- Purpose: stops a robot's cable bundle from chafing in a steel tube.
- Datum: the steel tube's upper end.
- Tube: 65 mm bore, 279 mm long, 75 mm outside.
- The bundle, twelve cables of 7 to 16 mm, is about 48 mm across at the tube's foot and spreads to 58 mm at its upper end. It twists up to half a turn each way and slides a little in the tube.
- A rubber grommet lies 4 mm above the tube's end. The lip seal round the tube has a 75 mm opening, and whatever sits on the tube's end must pass through it.
- The liner must not creep down the tube or turn with the cables.
- Dry inside, with some grease mist; 5 to 40 °C.
- Quantity: 100 each year.

Cable jackets rub here for years, so the surface should be slippery and need no grease. Acetal does that, and turning it from tube needs no mould, which 100 a year wouldn't repay.

The outside is 65.08 mm in a 65 mm bore, a light press at 20 °C. The press alone wouldn't stop the liner turning in the cold: acetal shrinks about 0.0001 more per degree than steel, so at 5 °C the outside loses 65 × 0.0001 × 15 = 0.10 mm against the bore, more than the 0.08 mm of grip. So the collar has a notch through its rim, 2.5 mm wide and 3.5 mm deep, which fits over a pin in the tube's end. The tube's designer is asked for that pin: 2 mm across and 8 mm long, 35 mm from the axis, which is the middle of the wall, pressed in 5.5 mm deep so that it stands 2.5 mm out. The liner is pressed in with its notch in line with the pin. Should it ever rise the 1 mm to the grommet, 1.5 mm of the pin still holds it. The bore is 59 mm: the wall is 3 mm, and the bundle has about 5 mm round it at the foot and still passes at the top, where it is 58 mm across.

A collar 74 mm across and 3 mm thick rests on the tube's end, so the liner can't creep down. It passes the 75 mm seal opening and stays 1 mm under the grommet. At the bottom the liner stands 8 mm out of the steel, so that cables bending away touch plastic and not the tube's edge. Both mouths are flared, the lower one more, by 1.5 mm on the radius over 6 mm.

The model, in build123d:

```python
"""Tube liner. Keeps the harness off the steel; its mouths are flared. It hangs by its collar, which passes through the tube seal and lies under the grommet. A notch in the collar fits over a pin in the tube's end, so that the liner can't turn. z points up; the steel tube's upper end is at z = 516, and its foot at z = 237."""

from build123d import *

LEAD = 1
EDGE = 0.5
DECK_UNDER = 243
CABLE_TUBE_BORE = 65
CABLE_TUBE_TOP = 516
LINER_BORE, LINER_COLLAR, LINER_COLLAR_T, LINER_LIP, LINER_GRIP = 59, 74, 3, 8, 0.08
NOTCH_WIDTH, NOTCH_DEPTH = 2.5, 3.5  # for a 2 mm pin, 35 from the axis
SIDE = Plane.XZ.location


def cornered(points, radius=0):
    """A polygon through points (x, y) or (x, y, corner radius); a negative radius is a chamfer."""
    turning = sum(a[0] * b[1] - a[1] * b[0] for a, b in zip(points, points[1:] + points[:1]))
    with BuildSketch() as outline:
        Polygon(*[p[:2] for p in points[::1 if turning > 0 else -1]], align=None)
        for x, y, *own in points:
            if r := own[0] if own else radius:
                (fillet if r > 0 else chamfer)(outline.vertices().sort_by_distance((x, y, 0))[0], abs(r))
    return outline.sketch


def turned(profile):
    """A body of revolution about z from points (radius, z) or (radius, z, corner radius)."""
    with BuildPart() as body:
        revolve(cornered(profile).moved(SIDE), Axis.Z)
    return body.part


foot, top, inner, outer = DECK_UNDER - 6 - LINER_LIP, CABLE_TUBE_TOP + LINER_COLLAR_T, LINER_BORE / 2, (CABLE_TUBE_BORE + LINER_GRIP) / 2
with BuildPart() as liner:
    add(turned([(inner + 1.5, foot), (outer - EDGE, foot), (outer, foot + 2), (outer, CABLE_TUBE_TOP), (LINER_COLLAR / 2, CABLE_TUBE_TOP), (LINER_COLLAR / 2, top - EDGE), (LINER_COLLAR / 2 - EDGE, top),
                (inner + LEAD, top), (inner, top - 3), (inner, foot + 6)]))
    # the notch, right through the collar's rim
    with Locations((0, LINER_COLLAR / 2, top)):
        Box(NOTCH_WIDTH, 2 * NOTCH_DEPTH, 3 * LINER_COLLAR_T, mode=Mode.SUBTRACT)

result = liner.part
```
